Body for a small ball valve on a coolant manifold, 18,000 a year. Heights are from the ball's centre along the branch; stem distances are from the branch axis.

- Below: Rp1/4 boss thread from 14.5 down, 7 engaged; its 16 wide mouth ends 9 down.
- Ball 14, bore 8. Lower seat 12.6 across, its back 7.2 down.
- Above: bush with nose 14.6, O-ring 14.5 x 1 seated at 7.1, pilot 16.1, M18 x 1 from 12 to 18.4, and a 19.2 head landing at 19.9.
- Stem: 6 across, 12.4 long, entering from inside. Collar 8.8, its washer ending 8 out. O-ring 4.5 x 1 on a 4.6 groove, 8.5 to 9.8 out.
- Stop ring 11.5 across, 10.6 out, with two opposite lugs 1.5 high and 2.2 wide, spanning 20° on radius 5.2; its rim cuts them off to 1.65. Turn 90°, the lugs going from 45° on one side of the branch axis to 45° on the other.

Glycol and water at 65 °C, 16 bar test, 1.4 N m on the stops. A spanner must hold it.

Hexagon bar gives the spanner its grip and the stem a flat to come out of. I take 316, 21 across flats: the flat is then 10.5 out, 0.1 under the stop ring.

All bores step down from the top, 19.4, M18, 16.2, 14.8, 12.5 and 8, so every part drops in from one end. The 14.8 chamber lets the 12.4 long stem in sideways. Its collar sits in an 8.9 counterbore cut from inside, so pressure holds it in.

The stem hole is 6.1, which squeezes its O-ring to 0.75, or 25%. A cone at the inner mouth leads the ring in.

Two curved recesses, 2.5 wide and 1.5 deep, take the lugs and end their travel after 90°. Each lug brings 1,400/(2 x 5.2) = 135 N.

Beside the M18 thread 1.5 of wall is left at the flats, outside the O-ring. The body is turned from both ends, then the cross hole and recesses are milled.

CAD program (CadQuery, mm):

```python
"""Valve body. z runs up the branch from the root of the taper thread; the ball's centre, the brief's datum, is at BALL_Z."""

from math import atan2, cos, degrees, hypot, radians, sin, tan
import cadquery as cq

G_D = 13.16
G_LEAD = 1.3
TAPER = 1 / 16
GAUGE_L = 5
MALE_L = 12
HEX_AF, HEX_Z, BODY_H, HEX_FACE_D = 21, 2, 31, 20.6
BORE, HEEL_D = 8, 15.5
BALL_Z = 9.5
SEAT_BACK = 7.2
POCKET_AT = 4.8
POCKET_D = 12.5
POCKET_LEAD = 0.2
CHAMBER_D = 14.8
SEAL_D = 16.2
SEAL_Z = 16.6
SEAL_LEAD = (18.4, 19.2)
BUSH_D = 18
BUSH_CORE = 17
BUSH_HEAD_H = 1.6
HEAD_SEAT_D = 19.4
BODY_THREAD_Z = 20.5
COLLAR_AT = 7
COLLAR_T = 0.7
THRUST_T, SPOT_D, STEM_HOLE, STEM_MOUTH, STEM_MOUTH_H = 0.3, 8.9, 6.1, 6.8, 0.6
LUG_AT = 5.2
LUG_W = 2.2
LUG_ARC = 20
STOP_W = 2.5
STOP_H = 1.5
TURN = 90
HEAD_SEAT_Z = BODY_H - BUSH_HEAD_H
THRUST_AT = COLLAR_AT + COLLAR_T
SPOT_AT = THRUST_AT + THRUST_T


def turned(plane, points, origin=(0, 0, 0)):
    """A profile of (radius, height) points, revolved about the plane's y axis."""
    return cq.Workplane(plane, origin=origin).polyline(points).close().revolve(360, (0, 0, 0), (0, 1, 0))


def hexagon(af, face_d, z0, z1):
    """A length of hexagon bar, flats to y, its corners chamfered 30 degrees at both ends."""
    drop = (af - face_d / 2) * tan(radians(30))
    bar = cq.Workplane("XY", origin=(0, 0, z0)).polygon(6, af / cos(radians(30))).extrude(z1 - z0)
    return bar.intersect(
        turned("XZ", [(0, z0), (face_d / 2, z0), (af, z0 + drop), (af, z1 - drop), (face_d / 2, z1), (0, z1)])
    )


def polar(r, angle):
    return r * cos(radians(angle)), r * sin(radians(angle))


def stop_arcs(plane, middle, sweep, width):
    """Two opposite arc slots with round ends, drawn on the plane."""
    inner, outer = LUG_AT - width / 2, LUG_AT + width / 2
    tip_r, tip_a = hypot(LUG_AT, width / 2), degrees(atan2(width / 2, LUG_AT))
    for side in (0, 180):
        mid = side + middle
        start, end = mid - sweep / 2, mid + sweep / 2
        plane = (
            plane.moveTo(*polar(outer, start))
            .threePointArc(polar(outer, mid), polar(outer, end))
            .threePointArc(polar(tip_r, end + tip_a), polar(inner, end))
            .threePointArc(polar(inner, mid), polar(inner, start))
            .threePointArc(polar(tip_r, start - tip_a), polar(outer, start))
            .close()
        )
    return plane


STOP_ARC = TURN + LUG_ARC - degrees((STOP_W - LUG_W) / LUG_AT)


def taper_d(z):
    return G_D + (MALE_L + z - GAUGE_L) * TAPER


# R1/4
male = turned(
    "XZ",
    [
        (0, -MALE_L),
        (taper_d(-MALE_L) / 2, -MALE_L),
        (taper_d(0) / 2, 0),
        (HEEL_D / 2, 0),
        (HEEL_D / 2, HEX_Z),
        (0, HEX_Z),
    ],
).faces("<Z").edges().chamfer(G_LEAD)

cavity = turned(
    "XZ",
    [
        (0, -MALE_L),
        (BORE / 2, -MALE_L),
        (BORE / 2, BALL_Z - SEAT_BACK),
        (POCKET_D / 2, BALL_Z - SEAT_BACK),
        (POCKET_D / 2, BALL_Z - POCKET_AT - POCKET_LEAD),
        (POCKET_D / 2 + POCKET_LEAD, BALL_Z - POCKET_AT),
        (CHAMBER_D / 2, BALL_Z - POCKET_AT),
        (CHAMBER_D / 2, SEAL_Z),
        (SEAL_D / 2, SEAL_Z),
        (SEAL_D / 2, SEAL_LEAD[0]),
        (BUSH_CORE / 2, SEAL_LEAD[1]),
        (BUSH_CORE / 2, BODY_THREAD_Z),
        (BUSH_D / 2, BODY_THREAD_Z),  # M18 x 1
        (BUSH_D / 2, HEAD_SEAT_Z),
        (HEAD_SEAT_D / 2, HEAD_SEAT_Z),
        (HEAD_SEAT_D / 2, BODY_H),
        (0, BODY_H),
    ],
)

# the stem points to -y of the valve
stem_hole = turned(
    "XY",
    [
        (0, 0),
        (SPOT_D / 2, 0),
        (SPOT_D / 2, -SPOT_AT),  # the collar's seat, cut from inside
        (STEM_MOUTH / 2, -SPOT_AT),
        (STEM_HOLE / 2, -SPOT_AT - STEM_MOUTH_H),
        (STEM_HOLE / 2, -HEX_AF),
        (0, -HEX_AF),
    ],
    origin=(0, 0, BALL_Z),
)

stem_face = cq.Workplane("XZ", origin=(0, -HEX_AF / 2, BALL_Z))
stops = stop_arcs(stem_face, 90, STOP_ARC, STOP_W).extrude(-STOP_H)

body = hexagon(HEX_AF, HEX_FACE_D, HEX_Z, BODY_H).union(male).cut(cavity).cut(stem_hole).cut(stops)

result = body
```
